- Job: close the resolver room at the end of an oil-cooled car motor, and lead oil from the housing into the hollow rotor shaft.
- Datum: motor axis (0, 0); housing face z = 0, outward positive; mm.
- Motor housing: flat aluminium face. Its opening lies within x -53 to 60 and y -64 to 113. M6 threads at (0,-60), (±40,111), (±46,53) and (±59,-17). Oil arrives through a slot 7 wide at (-52,25).
- Feed tube: 8 outside, 6 inside, 116 long, on the motor axis; its free end is at z = -113.5. The cover carries it.
- Rotor shaft: ends at z = -3 and turns at 18,000 rpm. Its bore is 15 down to z = -11, then 10.
- Resolver and plugs stay below z = 0.
- Oil at up to 3 bar and about 100 °C; starts from -40 °C; IP67 outside.
- Quantity: 150,000 a year.

This cover is a lid and an oil pipe in one, so I cast the pipe into it. A380 die casting suits 150,000 a year. The flange is 4 mm thick and the crown's roof 3 mm. The crown's sides are 3.9 mm, but only 2.4 mm where the spot face of the screw at (-46,53) cuts into them.

Oil enters through a 5.5 mm hole over the housing's slot, runs along a duct to the motor axis and turns down into the feed tube. A slide in the die forms the duct, so no long hole has to be drilled. The duct tapers by 1° a side for that slide and is still over 7 mm wide at the axis, more than the tube's 6 mm bore. An M12 taper plug shuts the slide's opening.

The tube sticks out 105.5 mm, so its seat is 10.5 mm long and 0.02 mm tight. Part of that seat lies in a nose about 12 mm across, which reaches 5 mm into the spinning shaft with about 1.4 mm of clearance all round.

A tube 0.09 mm tight would stretch the nose's 2 mm wall by about 1 %, and A380 yields at about 0.2 %, so the nose could crack inside the spinning shaft. The seat is therefore bored to 7.98 mm, so that the tube is 0.01 to 0.03 mm tight. For that I hold the bore to ±0.005 mm, and ask the tube's designer to have its seated end ground to 8 ±0.005 mm. At 0.02 mm the stress round the nose's bore is about 110 MPa, against a yield of about 160 MPa. At 0.03 mm it comes to about 170 MPa, so the metal next to the tube yields slightly. The nose then stretches by less than 0.4 %, and A380 castings break at 1 to 3 %.

The joint face is milled flat for liquid sealant. Outside there are also a tapped M6 boss and a framed label field.

The part in build123d (millimetres):

```python
"""End cover."""

import math
from functools import cache
from build123d import *

def polar(radius, angle, about=(0, 0)):
    return about[0] + radius * math.cos(math.radians(angle)), about[1] + radius * math.sin(math.radians(angle))


AXIS = (0, 0)
RIB = 4.5
DRAFT = 1.5
CLEARANCE_HOLE = {3: 3.4, 4: 4.5, 5: 5.5, 6: 6.6, 8: 9, 10: 11, 12: 13.5}
PITCH = {3: 0.5, 4: 0.7, 5: 0.8, 6: 1, 8: 1.25, 10: 1.5, 12: 1.5, 16: 1.5, 20: 1.5}
FEED_FIT = 0.02  # light, for the thin wall round the feed tube
BORE_STOCK = 0.4
FACE_STOCK = 0.5
CHAMFER = 0.8
DUCT_PLUG = 12
PLUG_THREAD = 11
COVER_PLATE, COVER_HEIGHT, COVER_WALL, COVER_EAR_R = 4, 13, 3, 8
COVER_SCREWS = [(0, -60), *((side * x, y) for side in (1, -1) for x, y in ((40, 111), (46, 53), (59, -17)))]
COVER_OUTLINE = [(-43, 112, 6), (-43, 50, 20), (-56, 28, 20), (-55, -42, 40), (-22, -69, 30), (8, -57, 30),
                 (44, -44, 40), (66, -6, 25), (65, 19, 8), (43, 30, 18), (43, 112, 6), (0, 119, 150)]
COVER_CROWN = [(-39, 105, 8), (-39, 37, 20), (-51, 11, 15), (-47, -36, 33), (-20, -58, 25), (0, -49, 12), (38, -41, 28),
               (48, -19, 8), (57, -7, 12), (57, 14, 9), (37, 28, 17), (39, 105, 8), (0, 112, 120)]
COVER_BOSS, COVER_LABEL, COVER_LABEL_SIZE = (20, 90), (0, 61), (55, 28)
DUCT_ANGLE, DUCT_R, DUCT_LENGTH, DUCT_MOUTH, COVER_BOSS_HEIGHT = 154, 9, 71, 72.5, 21
DUCT_PORT_R, DUCT_PORT_D, DUCT_BORE, COVER_SPOT_FACE = 58, 5.5, 10, 14.5
FEED_SEAT_D = 8 - FEED_FIT
FEED_SEAT = (-8, 2.5)


def outline(corners):
    """A face through corners (x, y), or (x, y, radius) where they are rounded."""
    points, runs, edges = [Vector(c[0], c[1]) for c in corners], [], []
    for k, (corner, point) in enumerate(zip(corners, points)):
        radius = corner[2] if len(corner) > 2 else 0
        if not radius:
            runs.append([point])
            continue
        back, on = (points[k - 1] - point).normalized(), (points[(k + 1) % len(points)] - point).normalized()
        half = math.acos(back.dot(on)) / 2
        reach, rise = radius / math.tan(half), radius / math.sin(half) - radius
        runs.append([point + back * reach, point + (back + on).normalized() * rise, point + on * reach])
    for run, following in zip(runs, runs[1:] + runs[:1]):
        if len(run) == 3:
            edges.append(Edge.make_three_point_arc(*run))
        edges.append(Edge.make_line(run[-1], following[0]))
    return Face(Wire(edges))


def belt(circles, grow=0):
    """The face inside a belt that runs anticlockwise round circles (x, y, radius); a negative radius bends it in."""
    wheels, spans, edges = [(Vector(x, y), r + grow) for x, y, r in circles], [], []
    for (a, ra), (b, rb) in zip(wheels, wheels[1:] + wheels[:1]):
        out = (b - a).normalized().rotate(Axis.Z, -math.degrees(math.acos((ra - rb) / (b - a).length)))
        spans.append((a + out * ra, b + out * rb))
    for (start, end), following in zip(spans, spans[1:] + spans[:1]):
        edges += [Edge.make_line(start, end), Edge.make_tangent_arc(end, end - start, following[0])]
    return Face(Wire(edges))


def disc(radius, at=AXIS):
    return Face(Wire.make_circle(radius, Plane(origin=(*at, 0))))


def oblong(length, width, radius=0, at=AXIS):
    return outline([(x, y, radius) for x, y in corners_of((length, width), at)])


def corners_of(size, at=AXIS):
    return [(at[0] + i * size[0] / 2, at[1] + j * size[1] / 2) for i, j in ((-1, -1), (1, -1), (1, 1), (-1, 1))]


def strip(start, end, width=RIB):
    return belt([(*start, width / 2), (*end, width / 2)])


def arch(width, foot):
    """Round about the origin, with flanks that spread toward y = foot."""
    top, spread = math.copysign(width / 2, -foot), abs(foot) * math.tan(math.radians(2 * DRAFT))
    return outline([(width / 2 + spread, foot), (width / 2 - 0.3, top, width / 2 - 0.5), (0.3 - width / 2, top, width / 2 - 0.5),
                    (-width / 2 - spread, foot)][::1 if foot < 0 else -1])


def grown(face, by):
    return Face(face.outer_wire().offset_2d(by))


def region(faces, less=()):
    with BuildSketch() as sketch:
        add(list(faces))
        if less:
            add(list(less), mode=Mode.SUBTRACT)
    return sketch.faces()


def blended(faces, radius):
    """Faces merged into one, with the nooks between them rounded."""
    return grown(grown(region(faces)[0], radius), -radius)


def prism(face, foot, tip, draft=0, edge=0, true_at=None):
    """A face drawn from level foot to level tip. It narrows toward the tip by draft, where its edge may be rounded,
    and has the face's size at the tip, or at level true_at."""
    way = Vector(0, 0, math.copysign(1, tip - foot))
    solid = Solid.extrude(face.translate((0, 0, foot)), (0, 0, tip - foot))
    if draft:
        sides = solid.faces().filter_by(Plane.XY, reverse=True)
        solid = solid.draft(sides, Plane((0, 0, tip if true_at is None else true_at), z_dir=way), draft)
    if edge:
        solid = solid.fillet(edge, solid.faces().filter_by(Plane.XY).sort_by(Axis((0, 0, 0), way))[-1].edges())
    return solid


def listed(*items):
    return [one for item in items for one in (item if isinstance(item, list) else [item])]


def pad(faces, foot, tip, draft=0, edge=0, on=Plane.XY):
    """Bosses, ribs or plates that have the faces' size at their tip."""
    return [prism(face, foot, tip, draft, edge).move(on.location) for face in listed(faces)]


def pocket(faces, mouth, floor, draft=0, edge=0, on=Plane.XY):
    """Pockets that have the faces' size at their mouth."""
    return [prism(face, mouth, floor, draft, edge, true_at=mouth).move(on.location) for face in listed(faces)]


def bosses(places, radius, foot, tip, draft=DRAFT, edge=0, on=Plane.XY):
    return pad([disc(radius, place) for place in places], foot, tip, draft, edge, on)


def holes(places, diameter, mouth, floor, on=Plane.XY):
    return pocket([disc(diameter / 2, place) for place in places], mouth, floor, on=on)


def cored(places, diameter, mouth, floor, on=Plane.XY, draft=DRAFT):
    """The tapered leads that pins of the die leave for a tool of that diameter."""
    return pocket([disc(diameter / 2 - min(BORE_STOCK, diameter / 20), place) for place in places], mouth, floor, draft, on=on)


def tap_leads(places, size, mouth, way, on=Plane.XY):
    """Cored holes for threads, two and a half diameters deep; way is the sign of the direction into the metal."""
    diameter = size - PITCH[size]
    return cored(places, diameter, mouth - way * FACE_STOCK, mouth + way * 2.5 * diameter, on)


def turned(profile, at=AXIS):
    """Corners (radius, z) or (radius, z, fillet), revolved about an axis along z."""
    section = Plane(origin=(*at, 0), x_dir=(1, 0, 0), z_dir=(0, -1, 0)) * outline(profile)
    return Solid.revolve(section, 360, Axis((*at, 0), (0, 0, 1)))


def join(*features):
    add(listed(*features))


def cut(*features):
    add(listed(*features), mode=Mode.SUBTRACT)


def blend(radius, *features, mode=Mode.ADD):
    """Joins the features, or cuts them from a core, and rounds the corners at their roots."""
    add(listed(*features), mode=mode)
    fillet(edges(Select.NEW), radius)


def stepped(start, steps, lead_in=0):
    """The profile of a shaft or bore from level start through steps (diameter, to level); lead_in widens the mouth."""
    profile, level = [(0, start)], start
    for diameter, end in steps:
        profile += [(diameter / 2, level), (diameter / 2, end)]
        level = end
    if lead_in:
        radius, way = steps[0][0] / 2, math.copysign(1, level - start)
        profile[1:2] = [(radius + lead_in, start), (radius, start + way * abs(lead_in))]
    return [*profile, (0, level)]


def bore(at, mouth, steps, lead_in=CHAMFER):
    return turned(stepped(mouth, steps, lead_in), at)


def facing(origin, angle):
    """A plane whose z points across the shafts at that angle, and whose y runs along them."""
    return Plane(origin=origin, x_dir=(*polar(1, angle + 90), 0), z_dir=(*polar(1, angle), 0))


DUCT_PORT = polar(DUCT_PORT_R, DUCT_ANGLE)


@cache
def cover_flange():
    ears = [disc(COVER_EAR_R, screw) for screw in COVER_SCREWS]
    duct = strip(AXIS, polar(DUCT_LENGTH - DUCT_R, DUCT_ANGLE), 2 * DUCT_R + 2)
    return blended([outline(COVER_OUTLINE), *ears, duct], 3)


COVER_DUCT = facing((0, 0, 9), DUCT_ANGLE)
COVER_BOSS_TAP = ([COVER_BOSS], 6, COVER_BOSS_HEIGHT, COVER_BOSS_HEIGHT - 10)
DUCT_TAP = ([AXIS], DUCT_PLUG, DUCT_MOUTH, DUCT_MOUTH - PLUG_THREAD)


def duct_core():
    return pocket(disc(DUCT_BORE / 2), DUCT_MOUTH + FACE_STOCK, -4, 1, 2, on=COVER_DUCT)[0]


@cache
def end_cover_casting():
    label = oblong(*COVER_LABEL_SIZE, 2.5, COVER_LABEL)
    facet = Plane(origin=(*polar(10, -40), 15.5), z_dir=(*polar(0.25, -40), 1))
    duct_end, roof = polar(DUCT_LENGTH - DUCT_R, DUCT_ANGLE), COVER_HEIGHT - COVER_WALL
    collar = arch(2 * DUCT_R, -COVER_DUCT.origin.Z - FACE_STOCK)
    with BuildPart() as room:
        join(pocket(grown(outline(COVER_CROWN), -2), -FACE_STOCK, roof, 8, 2.5))
        blend(1.5, pad(strip(AXIS, duct_end, 2 * DUCT_R - 3), roof + 1, 1.5, 5, 4),
              bosses([COVER_BOSS], 5, roof + 1, 6, 5, 2), mode=Mode.SUBTRACT)
    with BuildPart() as casting:
        join(pad(cover_flange(), -FACE_STOCK, COVER_PLATE, 3, 1))
        blend(1.5, pad(outline(COVER_CROWN), COVER_PLATE - 1, COVER_HEIGHT, 8, 5))
        blend(2.5, bosses([AXIS], 16, COVER_HEIGHT - 1, 17, 20, 2.5), bosses([COVER_BOSS], 7, roof, COVER_BOSS_HEIGHT, 3, 1.5))
        blend(1, pad(strip(polar(6, DUCT_ANGLE), duct_end, 2 * DUCT_R - 1), 0, 18.5, 2, 8))
        join(pad(collar, DUCT_LENGTH - 11, DUCT_MOUTH + FACE_STOCK, on=COVER_DUCT))
        blend(0.6, pad(label, COVER_HEIGHT - 1, COVER_HEIGHT + 1.2, 5))
        cut(
            room.part,
            pocket(grown(label, -1.2), COVER_HEIGHT + 1.2, COVER_HEIGHT, 5, 0.6),
            pocket(disc(16), 0, 8, on=facet)[0] & prism(disc(20), COVER_HEIGHT + 0.5, 25),
            tap_leads([COVER_BOSS], 6, COVER_BOSS_HEIGHT, -1),
        )
        blend(1, pocket(disc(6.3), 5, FEED_SEAT[0], DRAFT, 0.8))
        cut(duct_core(), cored([AXIS], FEED_SEAT_D, FEED_SEAT[0], FEED_SEAT[1] - FACE_STOCK))
    return casting.part


@cache
def make_end_cover():
    with BuildPart() as cover:
        add(end_cover_casting())
        cut(
            pocket(region([disc(130)], [disc(20)]), -FACE_STOCK, 0),
            pocket(oblong(24, 24), DUCT_MOUTH + 1, DUCT_MOUTH, on=COVER_DUCT),
            holes(COVER_SCREWS, COVER_SPOT_FACE, COVER_HEIGHT, COVER_PLATE),
            holes(COVER_SCREWS, CLEARANCE_HOLE[6], COVER_PLATE, 0),
            holes(*COVER_BOSS_TAP),
            holes(*DUCT_TAP, on=COVER_DUCT),
            holes([DUCT_PORT], DUCT_PORT_D, 0, COVER_DUCT.origin.Z),
            bore(AXIS, FEED_SEAT[0], [(FEED_SEAT_D, FEED_SEAT[1]), (DUCT_PORT_D, COVER_DUCT.origin.Z)], 0.3),
        )
    return cover.part


result = make_end_cover()
```
